This half of a robot hand's palm carries thumb, index and middle finger. Datum: centre of the metal base's shoulder; x to the thumb, palm facing -y; mm.
- Base: spigot 92.6 x 28.6 x 9; M3 down at (36, -1.5), (36, 6.5); M2.5 from the front at x 24, z 4.5.
- Finger collars, 29 x 27, at (46.5, -1, 67), fanned 13°, turned -8°, and (16.5, 3, 71), fanned 1°. Each has a 25 x 21 x 2.5 spigot, two M2 at ±(7.5, 6), and six 2 mm sheaths.
- Thumb: barrel of radius 11, 28 long, centred at (26, -22, 39), leaning 14°, on two 3 mm pins. It swings -20° to 70°, with stops 3° beyond, against 0.9 N m. Six sheaths reach it; the two that swing it end in this part, in 2.5 mm ferrules.
- Other palm half at x about 0. Back cover behind y 5, with M2.5 at (44, 15), (51, 46).
- Silver; 100 a year.

Two tilted finger seats, a leaning thumb socket and passages for eighteen sheaths would need a costly mould with slides. Sintered PA12 makes them in one piece without tooling. The pin holes are then reamed and the sheath seats drilled in one jig, and the outside is painted.

The wall is 2.2 mm, thicker near the base. The decks under the fingers are 8 mm, because a 2.5 mm spigot recess and a 4 mm threaded insert have to fit in them. The thumb's bed is cut to the shape that the thumb sweeps, so its walls are the stops at -23° and 73°.

At the base, a 10 mm thick sole is clamped down by two M3 into the metal. Their key goes down through holes in the index deck, which the collar later hides. Posts with square nut traps take the back cover's screws.

CAD program (CadQuery, mm):

```python
"""Palm thumb side."""

import math
import cadquery as cq

SEAT_D = 2.6
SEAT_L = 4
ROPE_HOLE = 1.4                                       # behind a seat; a digit's liner runs on to its end
SINTER_STOCK = 0.1                                    # seats, necks and pilot holes are sintered, and drawn, this much under the drill that finishes them
PALM_W = 98
PALM_D = 34
PALM_R = 13
SPIGOT_IN = 2.7
SPIGOT_H = 9
ROOTS = {"index": (46.5, -1, 67, 13, -8), "middle": (16.5, 3, 71, 1, 0), "ring": (-14, 1, 67, -6, 12), "little": (-43.5, -5, 53, -17, 22)}
LOBES = {"index": (24, 0, 25, 17), "middle": (8, 3, 14, 12), "ring": (-6, 4, 14, 11), "little": (-19, 0, 30, 17.5)}
THUMB_AT, THUMB_LEAN = (26, -22, 39), 14
MOUND_R, MOUND_TOP, MOUND_FLARE = 19.5, -27, 0.5
PALM_WALL, DECK_T, SEAM = 2.2, 8, 0.3                 # wall and deck
PALM_SEAM = [(2, -2), (0.5, 12), (-3.5, 26), (-4.5, 38), (-1, 53), (0.3, 66), (0.4, 82)]
COVER_Y, COVER_TOP = 5, [(-70, 34), (-30, 44), (-22, 55), (30, 58), (70, 50)]   # back cover
BASE_SCREWS, BASE_SCREW_Z = (-32, -10, 24), 4.5
COVER_SCREWS = {"little": [(-43.5, 18), (-45, 31)], "thumb": [(44, 15), (51, 46)]}
COVER_NUT_Y = -9.5
POST_D = 7.2
NUT_POST_D = 10
NUT_POST_Y = -5
SOLE_X, SOLE_H, SOLE_SCREWS = 31, 10, [(36, -1.5), (36, 6.5)]   # each palm section's sole is screwed down on the spigot
COLLAR_W = 29
COLLAR_D = 27
COLLAR_R = 9
COLLAR_SPIGOT, COLLAR_SCREW = (25, 21, 5, 2.5), (7.5, 6)
BARREL_R = 11
BARREL_L = 28
THUMB_FORK = 9.5
PLAY = 0.3
TIGHT = 0.03
KNUCKLE_PITCH = 8
SWING_PITCH = 10.5
SWING_Z = 9
PIN_D = 3
SWING = (-20, 70)
OVERRUN = 3                                           # hard stops lie about this far past the ranges
SIDES = (-1, 1)


def polar(r, angle):
    return r * math.cos(math.radians(angle)), r * math.sin(math.radians(angle))


def tan(angle):
    return math.tan(math.radians(angle))


def rod(a, b, d):
    a, b = cq.Vector(*a), cq.Vector(*b)
    return cq.Workplane(obj=cq.Solid.makeCylinder(d / 2, (b - a).Length, a, b - a))


def slab(xs, ys, zs):
    size = [abs(b - a) for a, b in (xs, ys, zs)]
    return cq.Workplane("XY", origin=(min(xs), min(ys), min(zs))).box(*size, centered=False)


def outline(points):
    return cq.Sketch().polygon([*points, points[0]])


def pad(w, h, r, u=0, v=0):
    return cq.Sketch().push([(u, v)]).rect(w, h).reset().vertices().fillet(r).reset()


def prism(sketch, axis, a, b):
    """Extrudes a sketch drawn in (x, z) or (x, y) from a to b along the axis Y or Z."""
    if axis == "Y":
        return cq.Workplane("XZ", origin=(0, a, 0)).placeSketch(sketch).extrude(a - b)
    return cq.Workplane("XY", origin=(0, 0, a)).placeSketch(sketch).extrude(b - a)


def deck(name):
    x, y, z, fan, turn = ROOTS[name]
    return cq.Location(cq.Vector(x, y, z), cq.Vector(0, 1, 0), fan) * cq.Location(cq.Vector(0, 0, 0), cq.Vector(0, 0, 1), turn)


FAIRING_X = 4.5
MOUND = cq.Location(cq.Vector(*THUMB_AT), cq.Vector(0, 1, 0), THUMB_LEAN)
SOCKET_BACK, SWING_BORE = 14.5, 26
SCOOP, SCOOP_D, SCOOP_L = (-4.5, -14.5), 3, 8.5       # from the index deck down into the mound


def from_rounded(x, y, cx, cy, w, d, r, turn=0):
    """Distance from a rounded rectangle of half sizes w and d."""
    c, s = polar(1, turn)
    u, v = abs((x - cx) * c + (y - cy) * s) - w + r, abs((y - cy) * c - (x - cx) * s) - d + r
    return math.hypot(max(u, 0), max(v, 0)) + min(max(u, v), 0) - r


def blend(a, b, radius):
    return min(a, b) - max(radius - abs(a - b), 0) ** 2 / radius / 4


def from_palm(x, y, z, mound):
    """Distance from the palm's section at height z: four lobes that fan out from the base, and the thumb's mound."""
    gap = from_rounded(x, y, 2, 1, 30 + z / 5, 6, 6)
    for name, (rx, ry, rz, _, turn) in ROOTS.items():
        t = min(z / rz, 1)
        foot, head = (*LOBES[name], LOBES[name][3] - 0.5, 0), (rx, ry, COLLAR_W / 2 + 0.2, COLLAR_D / 2, COLLAR_R, turn)
        gap = blend(gap, from_rounded(x, y, *(a + (b - a) * t for a, b in zip(foot, head))), 7 - z / 30)
    if mound:
        rise = (z - THUMB_AT[2]) * (1.05 if z > THUMB_AT[2] else 0.95)
        cone = (math.hypot(x - THUMB_AT[0], rise) - MOUND_R - MOUND_FLARE * (min(y, -14) - MOUND_TOP)) * 0.9
        gap = blend(gap, -blend(-cone, -max(y + 8, MOUND_TOP - 1.5 - y), 5), 7)
    t = min(max(z - 4, 0) / 24, 1)
    t = t * t * (3 - 2 * t)
    return gap * t + from_rounded(x, y, 0, 0, PALM_W / 2 + z / 6.5, PALM_D / 2, PALM_R) * (1 - t)


def palm_section(z, wall, front, back):
    left, right = -33 - min(z, 57) / 5, 33 + z / 5
    spine = lambda t: (left + (right - left) * t, -3 * min(z / 50, 1) * (1 - t))
    rays = [(spine(1 - k / back), 90) for k in range(back)] + [(spine(0), 90 + k * 15) for k in range(12)]
    rays += [(spine(k / front), 270) for k in range(front)] + [(spine(1), 270 + k * 15) for k in range(12)]
    points = []
    for (x, y), angle in rays[back // 2:] + rays[:back // 2]:
        near, far = 0, 40
        for _ in range(18):
            u, v = polar((near + far) / 2, angle)
            near, far = ((near + far) / 2, far) if from_palm(x + u, y + v, z, not wall) < -wall else (near, (near + far) / 2)
        points.append(cq.Vector(x + u, y + v, z))
    return cq.Wire.assembleEdges([cq.Edge.makeSpline(points, periodic=True, parameters=list(range(len(points) + 1)))])


def above_decks(drop):
    """All that lies above the four finger decks, lowered by drop."""
    def edge(name, u):
        x, _, z, fan, _ = ROOTS[name]
        c, s = polar(1, fan)
        return x + u * c - drop * s, z - u * s - drop * c

    ring, middle, index = edge("ring", -15.3 + drop / 3), edge("middle", -15.2), edge("index", -15.2)
    on = lambda name, x: (x, edge(name, 0)[1] - (x - edge(name, 0)[0]) * tan(ROOTS[name][3]))
    return outline([edge("little", -30), on("little", ring[0] + 0.9), ring, on("ring", middle[0]), middle, on("middle", index[0]), index, edge("index", 30), (80, 100), (-80, 100)])


def palm_skin():
    skin = cq.Workplane(obj=cq.Solid.makeLoft([palm_section(z, 0, 36, 24) for z in range(0, 77, 4)]))
    return skin.cut(prism(above_decks(0), "Y", -40, 40)).cut(slab((-10, 60), (MOUND_TOP, -40), (5, 70)))


def palm_shell():
    """The hollow palm, from which its two sections and the back cover are cut."""
    room = cq.Workplane(obj=cq.Solid.makeLoft([palm_section(z, PALM_WALL + max(20 - z, 0) / 6, 24, 20) for z in range(8, 73, 8)]))
    room = room.cut(prism(above_decks(DECK_T), "Y", -40, 40))
    room = room.cut(slab((-14.5, 14.5), (-10, SOCKET_BACK), (-17, 17)).val().moved(MOUND))
    for x, z in sum(COVER_SCREWS.values(), []):
        room = room.cut(rod((x, -30, z), (x, 30, z), POST_D))
        room = room.cut(rod((x, -30, z), (x, NUT_POST_Y, z), NUT_POST_D))
    for s in SIDES:
        room = room.cut(slab((s * SOLE_X, s * 70), (-30, COVER_Y - 2 * SEAM), (0, SPIGOT_H + SOLE_H)))
    inset = SPIGOT_IN - PLAY
    shell = palm_skin().cut(room)
    shell = shell.cut(prism(pad(PALM_W - 2 * inset, PALM_D - 2 * SPIGOT_IN + 0.1, PALM_R - inset), "Z", -1, SPIGOT_H + 0.5))   # front and back bear on the spigot
    for x in BASE_SCREWS:
        for s in SIDES:
            shell = shell.cut(rod((x, s * 10, BASE_SCREW_Z), (x, s * 20, BASE_SCREW_Z), 2.9))
            shell = shell.cut(rod((x, s * (PALM_D / 2 - 1.2), BASE_SCREW_Z), (x, s * 22, BASE_SCREW_Z), 5))
    return shell


def behind_cover_seam(grow):
    return outline([(x, z + grow) for x, z in COVER_TOP] + [(70, -2), (-70, -2)])


def deck_recess():
    """What a finger's collar needs in its deck: the spigot's recess, ways for six sheaths, and holes for two inserts."""
    w, d, r, deep = COLLAR_SPIGOT
    recess = prism(pad(w + 0.5, d + 0.5, r + 0.25), "Z", -deep, 0.5)
    for s in SIDES:
        recess = (
            recess
            .union(prism(pad(7.4, 4.6, 2.2, s * 7.1, -s * 6.3), "Z", -DECK_T - 0.4, 0))
            .union(rod((s * KNUCKLE_PITCH, 0, 0), (s * KNUCKLE_PITCH, 0, -DECK_T - 0.4), 3.2))
            .union(rod((s * COLLAR_SCREW[0], s * COLLAR_SCREW[1], 0), (s * COLLAR_SCREW[0], s * COLLAR_SCREW[1], -DECK_T - 0.4), 3))
        )
    return recess


def thumb_recess():
    """The thumb's bed in the mound: room for the barrel, the two stops of its swing, the pin holes and the ways for six sheaths."""
    half = BARREL_L / 2 + PLAY
    fairing = (
        outline([(0, -22), (18.3, -22), (17.9, -8), (14.7, -1.7), (0, -1.7)])
        .vertices(cq.NearestToPointSelector((17.9, -8, 0))).fillet(20).reset()
    )
    inward = (
        cq.Workplane("XY", origin=(FAIRING_X, 0, 0)).placeSketch(fairing).revolve(360, (0, 0, 0), (0, 1, 0))
        .intersect(slab((-30, 0), (-30, 13), (-half, half)))
        .union(prism(outline([(-THUMB_FORK - PLAY, 0), (-THUMB_FORK - PLAY, -22), (12, -22), (0, 0)]), "Z", -half, half))
        .rotate((0, 0, 0), (0, 0, 1), SWING[0] - OVERRUN)
    )
    outward = (
        slab((-20, THUMB_FORK), (-60, 0), (-half, half))
        .union(prism(outline([(-9, -8), (THUMB_FORK, -15), (THUMB_FORK, -60), (-9, -60)]), "Z", -30, 30))
        .rotate((0, 0, 0), (0, 0, 1), SWING[1] + OVERRUN)
    )
    recess = (
        inward
        .union(rod((0, 0, -half), (0, 0, half), 2 * (BARREL_R + 0.6)))
        .union(outward)
        .union(rod((0, 0, -SWING_BORE - 4), (0, 0, SWING_BORE + 4), PIN_D - TIGHT))
        .union(prism(pad(13, 11, 2, -2.5), "Y", 8, SOCKET_BACK + 1))
    )
    for s in SIDES:
        x, z = s * SWING_PITCH, s * SWING_Z
        recess = (
            recess
            .union(rod((x, SOCKET_BACK + 2, z), (x, SOCKET_BACK - SEAT_L, z), SEAT_D - SINTER_STOCK))
            .union(rod((x, SOCKET_BACK - SEAT_L, z), (x, 2, z), ROPE_HOLE - SINTER_STOCK))
            .union(slab((-3, 3), (-10, -3.6), (s * (half - 1), s * (half + 3.5))))
        )
    return recess


def mound_scoop():
    r = SCOOP_D / 2 - 0.1
    return (
        cq.Workplane("XZ", origin=(*SCOOP, 0))
        .moveTo(0, -SCOOP_L)
        .lineTo(SCOOP_D / 2 - r, -SCOOP_L)
        .tangentArcPoint((r, r))
        .lineTo(SCOOP_D / 2, 1)
        .lineTo(0, 1)
        .close()
        .revolve(360, (0, 0, 0), (0, 1, 0))
    )


def nut_traps(part):
    traps = cq.Workplane()
    for x, z in COVER_SCREWS[part]:
        traps = traps.add(
            rod((x, -30, z), (x, 10, z), 2.9)
            .union(slab((x - 2.65, x + 2.65), (-30, COVER_NUT_Y), (z - 2.65, z + 2.65)))
        )
    return traps


def palm_front(screws):
    x, rear = screws[0][0], screws[-1][1] + 4.5
    half = (
        cq.Workplane("XZ")
        .spline([(u + SEAM / 2, z) for u, z in PALM_SEAM])
        .lineTo(80, PALM_SEAM[-1][1])
        .lineTo(80, PALM_SEAM[0][1])
        .close()
        .extrude(40, both=True)
    )
    section = palm_shell()
    for trap in nut_traps("thumb").vals():
        section = section.cut(trap)
    section = (
        section
        .cut(deck_recess().val().moved(deck("index")))
        .cut(deck_recess().val().moved(deck("middle")))
        .cut(thumb_recess().val().moved(MOUND))
        .cut(mound_scoop().val().moved(deck("index")))
        .intersect(half)
        .cut(prism(behind_cover_seam(SEAM), "Y", COVER_Y, 40))
        .union(prism(pad(8, rear + 11, 2, x, (rear - 11) / 2), "Z", SPIGOT_H, SPIGOT_H + SOLE_H))      # the sole
    )
    for u, v in screws:                                                                  # the key reaches them through the deck, under a collar
        section = section.cut(rod((u, v, SPIGOT_H), (u, v, 80), 3.4))
    return section


result = palm_front(SOLE_SCREWS)
```
